On a walking toy's flank, this gear carries the drive from the middle axle to the rear one, in plain sight. Positions are in mm outward from the body's centre plane, along the gear's own axis.
- Both axles carry 8-tooth pinions of module 1, each 11.5 mm from this axis. Their teeth span 13.2 to 17.4 at least.
- The body's flank ends at 11.5. Feet sweep past from 18.4 outward.
- Bearings in the body: a 4.7 mm bore from 2.7 to 11.5, and a 4.0 mm bore from -0.7 to a floor at -4.1.
- A loose collar waits inside the body from -0.5 to 2.5. Its socket takes a 4.1 mm peg and must end up fixed to this part, to keep it in.
- A child pushes the part in from outside, blind, after the body is closed.
- The tooth force is 0.9 N at 59 rpm of the axles.
- 100,000 a year, for dry use.

At 11.5 mm centres and module 1, an 8-tooth pinion needs a 15-tooth partner. The teeth span 13.6 to 16.9 mm, so they clear both the flank and the feet.

Gear and stem are one ABS moulding, since the gear turns at only 31 rpm and the tooth force is small. The stem is 17.5 mm long and steps down as it goes in:

- about 4.5 mm thick in the outer bearing
- 4.1 mm where it presses into the collar
- 3.8 mm at the tip, in the inner bearing

Each step passes the wider holes freely, so a child can find the way blind. Two bearings far apart keep the overhung gear upright.

A core of up to 2 mm runs up the stem, and a 10 mm dish thins the gear's face. Without them the middle would be thick and would sink as it cools. A low button decorates the dish. The core runs to 1.2 mm past the gear's back, which leaves 1.7 mm under the button's top, as much as in the web around it. If it stopped 0.5 mm short of the back, 3.4 mm of solid plastic would be left there, twice the web, and the button would sink. The tooth roots are cut deep, so a trimmed gate on a tip still passes.

The model, in CadQuery:

```python
"""Idler gear. Z points outward from the gear's back, which lies 13.6 mm out from the body's centre plane."""

import math
import cadquery as cq


def polar(centre, radius, degrees):
    return (centre[0] + radius * math.cos(math.radians(degrees)), centre[1] + radius * math.sin(math.radians(degrees)))


DRAFT, TOOTH_DRAFT = 1.0, 0.6
TAPER = math.tan(math.radians(DRAFT))
LEAD_IN = 0.3
SIDE_GEAR = dict(module=1, teeth=15, shift=0, root=6.1, tip=8.5, thin=0.06, crown=0.1)  # the deep roots pass what is left of a trimmed gate
GEAR_OUT, GEAR_T = 13.6, 3.3
GEAR_DISH_D, GEAR_DISH_DEPTH = 10, 1.6
GEAR_BUTTON_D, GEAR_BUTTON_TOP_D, GEAR_BUTTON_H = 5.2, 4, 1.2
STEM_D, STEM_L = 4.5, 17.5
STEM_SEAT_D, STEM_END_D, STEM_CORE_D = 4.1, 3.8, 2
COLLAR_L = 3
COLLAR_OUT = -0.5


def turned(*profile):
    """A solid of revolution about Z through (r, z) points."""
    return cq.Workplane("XZ").polyline(profile).close().revolve(360, (0, 0, 0), (0, 1, 0))


def post(d, tip, root):
    """A round boss or core pin, d across at its tip, which widens by the draft to its root."""
    return turned((0, tip), (d / 2, tip), (d / 2 + abs(root - tip) * TAPER, root), (0, root))


def peg(d, root, tip):
    """A straight pin with a lead-in at its tip."""
    lead = math.copysign(LEAD_IN, tip - root)
    return turned((0, root), (d / 2, root), (d / 2, tip - lead), (d / 2 - LEAD_IN, tip), (0, tip))


def half_tooth(gear, r):
    """Half the angle that a 20 degree involute tooth covers at radius r, undercut as its rack leaves it."""
    m, z, shift, pressure = gear["module"], gear["teeth"], gear["shift"], math.radians(20)
    pitch, involute = m * z / 2, lambda a: math.tan(a) - a
    base, deepest = pitch * math.cos(pressure), pitch - m * (1 - shift)
    thick = m * (math.pi / 2 + 2 * shift * math.tan(pressure)) - gear["thin"]
    flank = thick / (2 * pitch) + involute(pressure) - involute(math.acos(min(base / r, 1)))
    if r > base:
        return flank
    run = math.sqrt(max(r * r - deepest * deepest, 0))
    gap = (m * (math.pi / 4 - math.tan(pressure)) + gear["thin"] / 2 - run) / pitch + math.atan(run / deepest)
    return min(flank, math.pi / z - gap)


def gear_outline(gear, height, lean=0.0):
    """The toothed outline at a height, with a tooth on +X; lean takes the draft off all round."""
    z, root, top = gear["teeth"], gear["root"], gear["tip"] - gear["crown"]
    flank = [(r - lean, math.degrees(half_tooth(gear, r) - lean / r)) for r in (root + (top - root) * k / 6 for k in range(7))]
    outline = cq.Workplane("XY", origin=(0, 0, height)).moveTo(*polar((0, 0), flank[0][0], -flank[0][1]))
    for middle in (360 * k / z for k in range(z)):
        rise, fall = ([polar((0, 0), r, middle + way * a) for r, a in flank] for way in (-1, 1))
        outline = (
            outline.spline(rise[1:], includeCurrent=True)
            .threePointArc(polar((0, 0), gear["tip"] - lean, middle), fall[-1])
            .spline(fall[-2::-1], includeCurrent=True)
            .threePointArc(
                polar((0, 0), root - lean, middle + 180 / z),
                polar((0, 0), root - lean, middle + 360 / z - flank[0][1]),
            )
        )
    return outline.close().val()


def teeth(gear, wide, narrow, draft):
    """A toothed disc between two heights, smaller at the second by the draft."""
    lean = abs(narrow - wide) * math.tan(math.radians(draft))
    disc = cq.Solid.makeLoft([gear_outline(gear, wide), gear_outline(gear, narrow, lean)], True)
    return cq.Workplane(obj=disc)


def side_gear():
    floor = GEAR_T - GEAR_DISH_DEPTH
    top = floor + GEAR_BUTTON_H
    button = turned((0, floor), (GEAR_BUTTON_D / 2, floor), (GEAR_BUTTON_TOP_D / 2, top), (0, top))
    return teeth(SIDE_GEAR, 0, GEAR_T, TOOTH_DRAFT).cut(post(GEAR_DISH_D, floor, GEAR_T)).union(button)


def stem_core():
    """Cores the idler's stem out, and the gear's middle under the button"""
    end = GEAR_BUTTON_H  # so the plastic under the button's top is as thick as the web around it
    return turned((0, end), (STEM_CORE_D / 2 - (STEM_L + end) * TAPER / 2, end), (STEM_CORE_D / 2, -STEM_L), (0, -STEM_L))


shoulder, r = COLLAR_OUT + COLLAR_L - GEAR_OUT, STEM_D / 2
result = (
    side_gear()
    .union(turned((0, 0), (r + 0.03, 0), (r - 0.08, shoulder), (0, shoulder)))
    .union(peg(STEM_SEAT_D, shoulder, shoulder - COLLAR_L - 0.1))
    .union(peg(STEM_END_D, shoulder, -STEM_L))  # runs in the inner bearing
    .cut(stem_core())
)
```
